Fifty a year are needed of the part that closes the bearing cartridge of a rotary table's worm, clamps the outer rings of its two bearings and carries a 32 × 45 × 7 shaft seal between two oil baths. From the cartridge's end face, the bearings end 20 mm inside a 52 mm bore, a 38 mm locknut turns from 20 to 13 mm inside, and a gear turns 14 mm outside; the end face itself is flat from 54 to 68 mm. The worm's thrust reaches 7.8 kN outward (939 Nm / 0.1205 m at the wheel). By this part a fitter also screws the cartridge in its M70 × 1.5 thread, where 1 mm inward takes up 0.02 mm of backlash, using a bar through a side opening that ends 10 mm outside the face; the room round it is 100 mm in diameter.

One plain 45 mm bore runs right through this C45 turning: it seats the seal at the outer end and clears the 38 mm locknut by 3.5 mm. The spigot is 20.3 mm long against a depth of 20, so the flange stands 0.3 off and the screws clamp the bearings, not the cartridge's face. An O-ring of 2 mm cord on the spigot closes the other oil path.

Six M4 screws on a 60 mm circle fit the narrow end face. Outward thrust loads each with 7,800 / 6 = 1,300 N, or 148 MPa on 8.78 mm².

Twelve 6 mm bar holes in the 84 mm rim give 30° steps. Each step moves the cartridge 1.5 / 12 = 0.125 mm and takes up 0.0025 mm of backlash. They are turned 15° from the screws, because a hole in line would break into a screw head's counterbore.

CAD program (build123d, mm):

```python
"""Cartridge cap. Z runs outward along the worm's axis; the cartridge's end face lies at z = 204."""

from math import cos, radians, sin, tan
from build123d import *

NZ = (0, 0, -1)
STANDING = (Align.CENTER, Align.CENTER, Align.MIN)


def circle_of(count, diameter, z, start=0.0):
    """Evenly spaced places on a bolt circle about Z."""
    angles = [radians(start + 360 * k / count) for k in range(count)]
    return [(diameter / 2 * cos(a), diameter / 2 * sin(a), z) for a in angles]


CLEARANCE = {3: 3.4, 4: 4.5, 5: 5.5, 6: 6.6, 8: 9, 10: 11, 12: 13.5, 16: 17.5}
COUNTERBORE = {4: 8, 5: 10, 6: 11, 8: 14, 10: 17.5, 12: 20, 16: 26}
HEAD_SINK = {d: d + 1 for d in COUNTERBORE}  # a cap screw's head lies 1 under the face
SPIGOT_PLAY = 0.02
GLAND_DEPTH = 0.8
GLAND_WIDTH = 4 / 3
CAP_GAP = 0.3
TWIST_POINT = 118
JOURNAL_D = 25
THRUST, THRUST_AT = (JOURNAL_D, 52, 15), 154  # 7205 B pair
CARTRIDGE_BACK = 204
CAP_D = 84
CAP_BACK = 216
BAR_HOLE_DEPTH = 8
CAP_HOLES = circle_of(12, CAP_D, 210, 15)
CARTRIDGE_SCREWS = circle_of(6, 60, CAP_BACK)
LOCKNUT_AT = THRUST_AT + 2 * THRUST[2]
CAP_ORING_AT = 200
INPUT_SEAL = (32, 45, 7)


def towards(place, way, depth=0.0):
    """A place whose Z points along way, depth further on."""
    return Plane(Vector(place) + Vector(way) * depth, z_dir=way).location


def half_section(*corners):
    """Half the section of a turned piece, from corners (diameter, z) or (diameter, z, chamfer)."""
    with BuildSketch(Plane.XZ) as section:
        Polygon(*[(c[0] / 2, c[1]) for c in corners], align=None)
        for d, z, size in (c for c in corners if len(c) == 3):
            chamfer(section.vertices().sort_by_distance((d / 2, z, 0))[0], size)
    return section.sketch


def holes(places, way, *steps):
    """Holes from places along way; each step is (diameter, depth)."""
    with Locations(*[towards(p, way) for p in places]):
        for d, depth in steps:
            Cylinder(d / 2, depth, align=STANDING, mode=Mode.SUBTRACT)


def drilling(places, way, d, depth, angle=TWIST_POINT):
    """Blind holes that end in the drill's point."""
    holes(places, way, (d, depth))
    with Locations(*[towards(p, way, depth) for p in places]):
        Cone(d / 2, 0, d / 2 / tan(radians(angle / 2)), align=STANDING, mode=Mode.SUBTRACT)


def inward(places):
    """The way from each place to the Z axis."""
    return [-Vector(x, y).normalized() for x, y, _ in places]


def bar_holes(places, d):
    for place, way in zip(places, inward(places)):
        drilling([place], way, d, BAR_HOLE_DEPTH)


def counterbored(places, way, d, through, sink=None):
    holes(places, way, (CLEARANCE[d], through), (COUNTERBORE[d], sink or HEAD_SINK[d]))


def groove(d0, d1, start, end):
    revolve(half_section((d0, start), (d1, start), (d1, end), (d0, end)), Axis.Z, mode=Mode.SUBTRACT)


def outer_gland(bore, z, cord, depth=GLAND_DEPTH):
    """The groove of an O-ring that seals in a bore."""
    groove(bore - 2 * depth * cord, bore + 1, z - GLAND_WIDTH * cord / 2, z + GLAND_WIDTH * cord / 2)


spigot, flange = THRUST[1] - SPIGOT_PLAY, CARTRIDGE_BACK + CAP_GAP
with BuildPart() as cap:
    revolve(half_section((INPUT_SEAL[1], LOCKNUT_AT), (spigot, LOCKNUT_AT, 0.5), (spigot, flange),
                         (CAP_D, flange), (CAP_D, CAP_BACK, 0.5), (INPUT_SEAL[1], CAP_BACK, 0.5)), Axis.Z)
    outer_gland(THRUST[1], CAP_ORING_AT, 2)
    counterbored(CARTRIDGE_SCREWS, NZ, 4, CAP_BACK - CARTRIDGE_BACK)
    bar_holes(CAP_HOLES, 6)

result = cap.part
```
